Grippers bolt to this piece at the end of our robot, to ISO 9409-1-50-4-M6: 63 across, a 31.5 recess, four M6 on a 50 circle and a 6 mm pin hole on the same circle, midway between two threads.

Datum: the output face of the last reducer; the gripper's face is 18 in front of it. The reducer has a 12 mm boss standing out 3, eight M4 threads on a 24 circle, and a 3 mm pin hole on a 34 circle, midway between two threads. Behind the face, with a 1 mm gap, is the fixed wrist. A 6 mm key laid between the two at the rim, opposite the gripper's pin, marks the joint's zero.

The load is 8 kg, with peaks of 34 N m in bending and 32 N m in twist. Grippers are changed often. 200 a year.

Grippers come and go, so the M6 threads are in steel: C45, turned, with rim, recess and 12 mm pilot bore cut in one chucking so that they run true to each other. The holes follow on the mill.

A 7 mm web at the back is screwed to the reducer from the front. The M4 heads on the 24 circle reach out to 15.5 mm radius and just fit the recess's 15.75. The recess is 11 deep, which leaves 7 mm above the heads for the gripper's spigot.

Eight M4 at about 5 kN hold 8 × 5,000 × 0.15 × 0.012 = 72 N m by friction, over twice the 32 N m peak. A 3 mm pin in the back clocks the flange to the reducer.

The M6 threads are 10 deep and blind. A 6 mm groove in the back edge takes the zero key. The flange is blackened, which hardly changes its fits.

The part in CadQuery (millimetres):

```python
"""Tool flange. z points to the gripper and starts at the wrist's centre: the reducer's output face is at z = 82, the gripper's face at z = 100."""

import math
import cadquery as cq

PRESS = 0.02  # a dowel's hole in the piece that keeps it, P7
LEAD = 0.5
MARK_W = 6
MARK_DEPTH = 4
MARK_LENGTH = 12
M4_CLEAR = 4.5
M6, M6_PITCH, M6_DRILL = 6, 1, 5
FLANGE_Y = 100
REDUCER_LENGTH, OUT_PCD, BOSS = 32, 24, 12
DOWEL_D, DOWEL_DEPTH, DOWEL_PCD = 3, 4, 34
OUTPUT_SCREWS = 8
WAVE_DOWEL_TURN = 180 / OUTPUT_SCREWS  # between two screws
WRIST_NOSE = 50
J6_OUT_Y = WRIST_NOSE + REDUCER_LENGTH
FLANGE_D, FLANGE_PCD, FLANGE_RECESS, FLANGE_WEB = 63, 50, 31.5, 7  # ISO 9409-1-50-4-M6
FLANGE_FLOOR = J6_OUT_Y + FLANGE_WEB


def revolved(profile):
    return cq.Workplane("XZ").polyline(profile).close().revolve(360, (0, 0), (0, 1))


def tap_hole(depth):
    r, core = M6 / 2, M6_DRILL / 2
    floor = depth + 2.5 * M6_PITCH
    tip = floor + core * math.tan(math.radians(20))
    return revolved([(0, 0), (r, 0), (r, -depth), (core, -depth), (core, -floor), (0, -tip)])


def ream_hole(d, depth):
    r, floor = d / 2, depth + 2
    tip = floor + r * math.tan(math.radians(20))
    return revolved([(0, 0), (r, 0), (r, -floor), (0, -tip)])


# The turned body, with a lead-in on each edge that stands out
outer, bore, recess = FLANGE_D / 2, BOSS / 2, FLANGE_RECESS / 2
body = revolved([
    (outer - LEAD, J6_OUT_Y),
    (outer, J6_OUT_Y + LEAD),
    (outer, FLANGE_Y - LEAD),
    (outer - LEAD, FLANGE_Y),
    (recess + LEAD, FLANGE_Y),
    (recess, FLANGE_Y - LEAD),
    (recess, FLANGE_FLOOR),
    (bore + LEAD, FLANGE_FLOOR),
    (bore, FLANGE_FLOOR - LEAD),
    (bore, J6_OUT_Y + LEAD),
    (bore + LEAD, J6_OUT_Y),
])

# Screws to the reducer's output
output_screws = (
    cq.Workplane("XY", origin=(0, 0, FLANGE_FLOOR))
    .polarArray(OUT_PCD / 2, 0, 360, OUTPUT_SCREWS)
    .circle(M4_CLEAR / 2)
    .extrude(-FLANGE_WEB)
)

# The gripper's threads and dowel
thread = tap_hole(10).val()
gripper_threads = (
    cq.Workplane("XY", origin=(0, 0, FLANGE_Y))
    .polarArray(FLANGE_PCD / 2, 45, 360, 4)
    .eachpoint(lambda loc: thread.moved(loc), True)
)
gripper_dowel = ream_hole(6, 8).translate((0, -FLANGE_PCD / 2, FLANGE_Y))

# The reducer's dowel, drilled from the output face
turn = math.radians(WAVE_DOWEL_TURN)
reducer_dowel = (
    ream_hole(DOWEL_D - PRESS, DOWEL_DEPTH)
    .rotate((0, 0, 0), (1, 0, 0), 180)
    .translate((DOWEL_PCD / 2 * math.cos(turn), DOWEL_PCD / 2 * math.sin(turn), J6_OUT_Y))
)

# The mark on the rim
mark = (
    cq.Workplane("XY", origin=(0, FLANGE_D / 2, J6_OUT_Y))
    .slot2D(MARK_LENGTH, MARK_W, 90)
    .extrude(MARK_DEPTH)
)

result = (
    body.cut(output_screws)
    .cut(gripper_threads)
    .cut(gripper_dowel)
    .cut(reducer_dowel)
    .cut(mark)
)
```
